This slider carries one end of a track's front wheel axle and lets it move to tension the belt. Datum: the axle's line at the track plate's wheel side, x aft.

The plate has a window 50.4 mm high, from 46 mm ahead to 156 aft, and on the wheel side a recess along it, 71 high and 6 deep, from 52 mm ahead to 102 aft. The outer plate is 25 mm thick with a cover flat on it. The block must travel 15 mm forward and 45 aft; springs, nuts and the aft travel need 110 mm of the window behind it. The axle ends in a 19.9 mm spigot, 8 long, with an M8 thread for a screw from outside. An M10 tensioning rod runs aft, 12.5 mm out from the datum.

The springs push with 670 N. Hard reversing brings 1.7 kN aft, and the wheel 1 kN upward. Silty sea water. Twenty a year.

Acetal slides on polyethylene without grease and doesn't corrode, and at twenty a year it is milled from the solid, from both faces.

The body is 50 mm high, 0.4 less than the window, and 25 thick, flush with the outer plate. On the wheel side a flange 70 high and 5.8 thick runs in the recess, so the block can't leave through the window. The block reaches 25 mm ahead of the axle and 45 aft, which keeps both travels free.

A 20 mm bore, 8.5 deep, takes the axle's spigot. The M8 screw's head sinks into a 17 × 10 mm seat, clear of the cover.

The tensioning rod screws 24 mm into the aft face, at mid-thickness. If the thread alone took the 1.7 kN, its shear would be 1,700 / (π × 8.5 × 24) = 2.7 MPa, which acetal carries easily.

CAD program (build123d, mm):

```python
"""Tension block. Slides in a track plate's window, the idler's axle at its origin"""

from build123d import *

UP = Vector(0, 0, 1)
DOWN = Vector(0, 0, -1)
AFT = Vector(1, 0, 0)
UNDER = (Align.CENTER, Align.CENTER, Align.MAX)
PITCH = {3: 0.5, 4: 0.7, 5: 0.8, 6: 1, 8: 1.25, 10: 1.5}
TAP_DRILL = {3: 2.5, 4: 3.3, 5: 4.2, 6: 5, 8: 6.8, 10: 8.5}
CLEAR = {3: 3.4, 4: 4.5, 5: 5.5, 6: 6.6, 8: 9, 10: 11}
SEAT_D, SEAT_DEPTH = 17, 10  # recess for an M8 head with its washer
LEAD = 0.8  # lead-in chamfer
OUTER_T = 25
AXLE_SPIGOT = (20, 8)
BLOCK_X = (-25, 45)
BLOCK_H = 50
BLOCK_FLANGE = (70, 6)
JACK_SUNK = 24


def at(point, way=UP):
    """A place on a face whose outward normal is way."""
    return Location(Plane(origin=point, z_dir=way))


def drill(spots, d, depth):
    with Locations(*spots):
        Cylinder(d / 2, depth, align=UNDER, mode=Mode.SUBTRACT)


def bore(spots, d, depth):
    """A seat with its lead-in."""
    drill(spots, d, depth)
    with Locations(*spots):
        Cone(d / 2, d / 2 + LEAD, LEAD, align=UNDER, mode=Mode.SUBTRACT)


def tap(spots, size, depth):
    """A blind thread, drilled two pitches deeper."""
    drill(spots, size, depth)
    drill(spots, TAP_DRILL[size], depth + 2 * PITCH[size])


def recess(spots, size, depth, seat=(SEAT_D, SEAT_DEPTH)):
    """A clearance hole with a counterbore (diameter, depth)."""
    drill(spots, CLEAR[size], depth)
    drill(spots, *seat)


with BuildPart() as block:
    for height, thick in ((BLOCK_FLANGE[0], BLOCK_FLANGE[1] - 0.2), (BLOCK_H, OUTER_T)):
        with BuildSketch():
            with Locations((sum(BLOCK_X) / 2, 0)):
                RectangleRounded(BLOCK_X[1] - BLOCK_X[0], height, 3)
        extrude(amount=thick)
    bore([at((0, 0, 0), DOWN)], AXLE_SPIGOT[0], AXLE_SPIGOT[1] + 0.5)
    recess([at((0, 0, OUTER_T))], 8, OUTER_T)
    tap([at((BLOCK_X[1], 0, OUTER_T / 2), AFT)], 10, JACK_SUNK + 3)

result = block.part
```
